- Holds the right side of a pilot camera in a quadcopter's nose and lets its tilt be set by hand.
- Datum: y aft, z up, in mm, on the inner face of an upright sheet 2 thick.
- The sheet has an opening with corners (y, z) at (-106.2, 28), (-124.8, 14.2), (-116.7, 7.7) and (-106.2, 6); radii 3, 3, 12 and 3.
- The camera is 20 wide between sheets 22 apart, centred, so its side stands 1 from this sheet.
- Its M2 pivot screw is at (-111.5, 20.2). A second M2 screw, 10 away, starts straight below and swings forward by at least 40°.
- The mount goes in from the camera's side, before the camera, and must stay put without it.
- 300 a year, dry weather.

A small shaped plug at this volume suits printing in nylon PA12, laid on its flange.

The flange is 1 mm thick, which just fills the space between sheet and camera, and overlaps the opening by 1.3 mm all round. Once the camera is screwed on, the flange is trapped and can't come out.

Until then the plug must hold itself. It follows the opening with 0.04 mm of interference all round, and a 0.6 mm chamfer starts it. Powder prints vary by more than that, so the press fit is to be tried on first pieces. The plug stands 0.9 mm proud outside, so the camera's screw heads bear on nylon.

A 2.3 mm hole takes the pivot. A 2.2 mm slot at 10 mm radius gives the second screw 50° of travel. Two more holes, 1.2 and 2.3 mm, lie beside the pivot.

The part in build123d (millimetres):

```python
"""Right lens mount, drawn flat: x runs aft and y up (y and z in the brief). z = 0 is the inner face of the sheet, or cheek, and +z points to the camera."""

from math import dist
from build123d import *

CHEEK_T = 2
M2_HOLE = 2.2
LENS_BACK = -106.2
LENS_OPENING = [(LENS_BACK, 28, 3), (-124.8, 14.2, 3), (-116.7, 7.7, 12), (LENS_BACK, 6, 3)]
LENS_PROUD, LENS_FLANGE_T, LENS_FLANGE_W = 0.9, 1, 1.3  # takes a 20 mm camera, or a 19 mm one with its washers
LENS_TIGHT, LENS_LEAD = 0.04, 0.6  # the plug is pressed in up to its flange, and the camera then keeps it there
LENS_PIVOT, LENS_ROW = (-111.5, 20.2), 243
LENS_HOLES = [(0, 2.3), (2.6, 1.2), (5.2, 2.3)]  # distance from the pivot and diameter
LENS_SLOT_R, LENS_SLOT_FROM, LENS_SLOT_ARC = 10, 220, 50


def outline(corners, plane=Plane.XY):
    with BuildSketch(plane) as sketch:
        with BuildLine():
            Polyline([c[:2] for c in corners], close=True)
        make_face()
        for radius in sorted({c[2] for c in corners if len(c) > 2}):
            spots = [c[:2] for c in corners if c[2:] == (radius,)]
            fillet(sketch.vertices().filter_by(lambda v: any(dist((v.X, v.Y), spot) < 0.001 for spot in spots)), radius)
    return sketch.sketch


def make_left_lens_mount():
    """A flanged plug, pressed into the cheek from inside."""
    with BuildPart() as part:
        for low, high, over in ((-LENS_FLANGE_T, 0, LENS_FLANGE_W), (0, CHEEK_T + LENS_PROUD, LENS_TIGHT)):
            with BuildSketch(Plane.XY.offset(low)):
                add(outline(LENS_OPENING))
                offset(amount=over)
            extrude(amount=high - low, dir=(0, 0, 1))
        chamfer(part.faces().sort_by(Axis.Z)[-1].edges(), LENS_LEAD)
        # Holes and tilt slot for the camera's screws
        with BuildSketch():
            for distance, d in LENS_HOLES:
                with Locations(Vector(LENS_PIVOT) + Vector(distance, 0).rotate(Axis.Z, LENS_ROW)):
                    Circle(d / 2)
            SlotArc(Edge.make_circle(LENS_SLOT_R, Plane(LENS_PIVOT), LENS_SLOT_FROM, LENS_SLOT_FROM + LENS_SLOT_ARC), M2_HOLE)
        extrude(amount=2 * CHEEK_T, both=True, mode=Mode.SUBTRACT)
    return part.part


with BuildPart() as part:
    add(make_left_lens_mount())
    mirror(about=Plane.XY, mode=Mode.REPLACE)

result = part.part
```
